- A removable cover for the waist motor of a spraying robot, knocked and hosed in daily use.
- Datum: where the waist axis meets the turret's rim; x forward, z up.
- Motor, on an axis at x = −90: 130 square up to z = 40, Ø118 up to 95, Ø96 up to 125.
- The rim has M5 threads at x = −156.5, y = ±67 and at x = −24, y = ±73. Its gasket is 0.85 thick when squeezed.
- The cover carries on the turret's shape: 160 wide, back at x = −170, roof line rising from z = 120 at x = −170 to z = 206 at x = 30, roof edges R22.
- In front stands the shoulder's flat face at x = 11. An 8 mm foam seal between them works at 5.6.
- IP65.
- 300 a year.

This shape slopes, leans and is rounded everywhere, and it takes knocks. A sand casting in A356 suits it at 300 a year; a sheet-metal hood would need many welded seams.

Walls are 5 mm with 1.2° of draft on the sides. The back leans in 8° and still clears the motor's Ø118 part by nearly 3 mm. The front is open and ends at x = 5.4, which leaves the foam its 5.6.

All four screws stand in hollows outside the sealed room. The rear pair is spot-faced from above to a 7 mm foot. The front pair lies about 175 mm below the roof edge, too deep for a spot-facer, so those seats are slots milled in from the sides. They are 14 × 5.5, which just takes an M5 head, and bosses behind them keep the wall closed.

The model, in CadQuery:

```python
"""Hood. z = 0 is its underside, which the squeezed gasket holds 0.85 above the turret's rim."""

import math
import cadquery as cq

DRAFT = 1.2  # on sand castings
STOCK = 3  # machining stock on castings
SPOT = 1.5  # stock on small seats that are spot-faced
GASKET_SET = 0.85
COVER_WALL, COVER_FOOT, COVER_SCREW = 5, 7, 5  # cast covers: wall, thickness under the screw heads, thread
CLEAR = {3: 3.4, 4: 4.5, 5: 5.5, 6: 6.6, 8: 9, 10: 11, 16: 18, 20: 22}  # ISO 273
HEAD = {3: 5.5, 4: 7, 5: 8.5, 6: 10, 8: 13, 10: 16, 16: 24}  # ISO 4762
SINK = {3: 6, 4: 8, 5: 9.5, 6: 11}  # counterbores and spot faces
TURRET_SIDE = [(-95, 226), (112, 226), (116, 335), (205, 410), (205, 492), (130, 552), (30, 541), (-170, 455), (-170, 288)]  # x, z from the robot's foot, with the rim at 335; the back is set out to take the waist motor
TURRET = dict(half=80, edge=22, rim=335, pillar=11)
HOOD = dict(high=230, lean=8, gap=5.6, screws=[(-156.5, 67), (-156.5, -67), (-24, 73), (-24, -73)])
HOOD_SEAT = dict(size=(14, 5.5), r=2.5, depth=11.5, boss=24, boss_h=16)  # the front screws lie too deep to spot-face, so their seats are milled from the side


def teardrop(r1, r2, reach, z):
    """The outline round a circle at the origin and another at x = reach."""
    s = (r1 - r2) / reach
    c = math.sqrt(1 - s * s)
    a, b = (r1 * s, r1 * c), (reach + r2 * s, r2 * c)
    return (
        cq.Workplane("XY", origin=(0, 0, z))
        .moveTo(a[0], -a[1])
        .lineTo(b[0], -b[1])
        .threePointArc((reach + r2, 0), b)
        .lineTo(*a)
        .threePointArc((-r1, 0), (a[0], -a[1]))
        .close()
        .val()
    )


def scallops(m, foot, high, wall=0):
    """The drafted hollows in a cover's side in which its screw heads sit; with a wall, the metal round them."""
    r = HEAD[m] / 2 + 1.3 + wall
    top = high + 5
    grown = r + (top - foot) * math.tan(math.radians(DRAFT))
    hollow = cq.Solid.makeLoft([teardrop(r, r + 6, 16, foot), teardrop(grown, grown + 6, 16, top)], True)
    # each hollow opens square to the nearest side or round corner
    corner = TURRET["edge"] + 6
    x0, y0 = TURRET_SIDE[-1][0] + corner, TURRET["half"] - corner
    ways = [math.degrees(math.atan2(y - math.copysign(y0, y), x - max(x, x0))) for x, y in HOOD["screws"]]
    return [hollow.moved(cq.Location((x, y, 0), (0, 0, 1), way)) for (x, y), way in zip(HOOD["screws"], ways)]


def hood_outline(z=0, wall=0):
    """The back leans in over the motor; the sides have their draft."""
    back = TURRET_SIDE[-1][0] + wall + z * math.tan(math.radians(HOOD["lean"]))
    half = TURRET["half"] - wall - z * math.tan(math.radians(DRAFT))
    outline = cq.Wire.makePolygon(
        [cq.Vector(*p) for p in [(back, -half, z), (70, -half, z), (70, half, z), (back, half, z)]], close=True
    )
    return outline.fillet2D(TURRET["edge"] + 6 - wall, outline.Vertices())


def hood_walls(wall, low):
    return cq.Workplane(obj=cq.Solid.makeLoft([hood_outline(z, wall) for z in (low, HOOD["high"])], True))


def hood_roof(drop):
    """All that lies under the turret's sloping back, lowered by drop."""
    (x1, z1), (x0, z0) = TURRET_SIDE[-3:-1]

    def height(x):
        return z0 + (z1 - z0) * (x - x0) / (x1 - x0) - TURRET["rim"] - GASKET_SET - drop

    return (
        cq.Workplane("XZ")
        .polyline([(-200, -20), (100, -20), (100, height(100)), (-200, height(-200))])
        .close()
        .extrude(100, both=True)
    )


def roofed(walls, roof, edge):
    """A solid cut off by a roof, which is a solid too, with the edge between them rounded."""
    return walls.intersect(roof).faces(">Z").edges().fillet(edge)


def hood_skin():
    skin = roofed(hood_walls(0, 0), hood_roof(0), TURRET["edge"])
    for hollow in scallops(COVER_SCREW, COVER_FOOT + SPOT, HOOD["high"]):
        skin = skin.cut(hollow)
    return skin


def hood_room():
    room = roofed(hood_walls(COVER_WALL, -STOCK), hood_roof(COVER_WALL + 0.5), TURRET["edge"] - COVER_WALL)
    for metal in scallops(COVER_SCREW, -2 * STOCK, HOOD["high"], 4):
        room = room.cut(metal)
    bosses = (  # backs the milled seats
        cq.Workplane("XY", origin=(0, 0, -2 * STOCK))
        .pushPoints(HOOD["screws"][2:])
        .circle(HOOD_SEAT["boss"] / 2)
        .extrude(HOOD_SEAT["boss_h"] + 2 * STOCK)
    )
    return room.cut(bosses)


def make_hood():
    front = TURRET["pillar"] - HOOD["gap"]
    opening = (  # open toward the shoulder
        cq.Workplane("XY")
        .box(100 - front, 200, 300 + STOCK, centered=(False, True, False))
        .translate((front, 0, -STOCK))
    )
    hood = hood_skin().cut(hood_room()).cut(opening)

    # rear screws: clearance holes with spot faces
    hood = (
        hood.copyWorkplane(cq.Workplane("XY", origin=(0, 0, COVER_FOOT + STOCK)))
        .pushPoints(HOOD["screws"][:2])
        .cboreHole(CLEAR[COVER_SCREW], SINK[COVER_SCREW], STOCK, COVER_FOOT + STOCK)
    )

    # front screws: seats milled from the side, then clearance holes
    width, height = HOOD_SEAT["size"]
    depth = HOOD_SEAT["depth"]
    seat = cq.Workplane("XY").box(width, depth, height).edges("|Y").fillet(HOOD_SEAT["r"])
    for (x, _), side in zip(HOOD["screws"][2:], (1, -1)):
        hood = hood.cut(seat.translate((x, side * (TURRET["half"] - depth / 2), COVER_FOOT + height / 2)))
    return (
        hood.copyWorkplane(cq.Workplane("XY", origin=(0, 0, COVER_FOOT)))
        .pushPoints(HOOD["screws"][2:])
        .hole(CLEAR[COVER_SCREW], COVER_FOOT)
    )


result = make_hood()
```
